The top deck of a floor-standing steriliser is folded from 1 mm stainless sheet, and at its two front corners the 24 mm skirts don't meet, leaving cut edges where people lean and lift bottles. A cap must cover each corner; measured from the deck's outer corner, it can be held at two 4.4 mm holes, one 25 mm along the front and 65 mm back, the other 65 mm along and 25 mm back, both reachable from below before the deck is fitted. A raised ring of 191 mm radius stands on the deck, its centre 221 mm along and 220 mm back from the nearer corner, and the shut lid passes 15 mm above the deck; the cap carries no load but a knock, meets spilt media and ethanol, and 3,000 are needed a year.

Left and right corners can share one mould if the cap is symmetrical about its diagonal, and the two holes allow that. I mould it in ABS, 2.5 mm thick.

The top lies flat on the deck, well under the lid. Two skirts reach down 25 mm, 1 mm past the deck's own, so the cut edges are covered. The skirts stand 0.5 mm off the steel at the foot. Their draft of 0.8 degrees reduces that toward the top, so the cap slips on easily and ends up close.

It runs about 100 mm along each edge. The corner that points inward has a 70 mm radius, because a square one would lie over the raised ring. Rounded, it stays nearly 10 mm away. The upper outside edges are rounded to 2 mm for hands.

Two 4 mm pegs, 6 mm long, go through the deck and leave 5 mm below it for push-on clips.

CAD program (OpenSCAD, mm):

```openscad
// Corner cap.

$fn = 96;

DECK_DROP = 24;
// mouldings: radius of inside corners, and lean of edges where the mould's halves meet
ROOT_R = 1.25;
SHUT_OFF = 3;
CAP_SIZE = 100;
CAP_R = 70;
CAP_WALL = 2.5;
PEG_D = 4;
PEG_L = 6;
CAP_PEGS = [[-25, 65], [-65, 25]];
DRAFT = 0.8;
eps = 0.01;

// Pegs, d across at z = 0 and narrowing downward; they root in the cap's top.
module tapered_posts(d, length, points, angle = 0.5) {
    for (p = points)
        translate([p[0], p[1], -length])
            cylinder(h = length + eps,
                     r1 = d / 2 - length * tan(angle),
                     r2 = d / 2 + eps * tan(angle));
}

// A drafted round corner, radius r at z = start, with its top edge rounded.
module form_corner(r, start, top, round_r) {
    steps = 16;
    arc_x = r - (top - round_r - start) * tan(DRAFT) - round_r / cos(DRAFT);
    rotate_extrude()
        polygon(concat(
            [[0, start - eps], [r + eps * tan(DRAFT), start - eps]],
            [for (i = [0 : steps])
                let (a = DRAFT + (90 - DRAFT) * i / steps)
                [arc_x + round_r * cos(a), top - round_r + round_r * sin(a)]],
            [[0, top]]
        ));
}

// The corner cap's bulk, or with inset what lies that far within its top and skirts.
module cap_form(inset) {
    size = 2 * CAP_SIZE + 20;
    corner = CAP_WALL + 0.5;
    corner_r = 6;
    reach = size / 2 - corner_r;
    translate([corner - size / 2, size / 2 - corner, 0])
        hull()
            for (x = [-reach, reach], y = [-reach, reach])
                translate([x, y, 0])
                    form_corner(corner_r - inset, -DECK_DROP - 1, CAP_WALL - inset,
                                inset > 0 ? ROOT_R : 2);
}

// The corner cap in plan; the ends of its skirts lean.
module cap_bounds() {
    height = DECK_DROP + 5;
    far = CAP_SIZE - CAP_R + 10;
    // Scaling about the centre of the large arc leans the arc and both ends alike.
    translate([CAP_R - CAP_SIZE, CAP_SIZE - CAP_R, -DECK_DROP - 1])
        linear_extrude(height = height, scale = 1 - height * tan(SHUT_OFF) / CAP_R)
            polygon(concat(
                [[-CAP_R, -far], [far, -far], [far, CAP_R]],
                [for (a = [90 : 180]) CAP_R * [cos(a), sin(a)]]
            ));
}

union() {
    difference() {
        intersection() {
            cap_form(0);
            cap_bounds();
        }
        cap_form(CAP_WALL);
    }
    tapered_posts(PEG_D, PEG_L, CAP_PEGS);
}
```
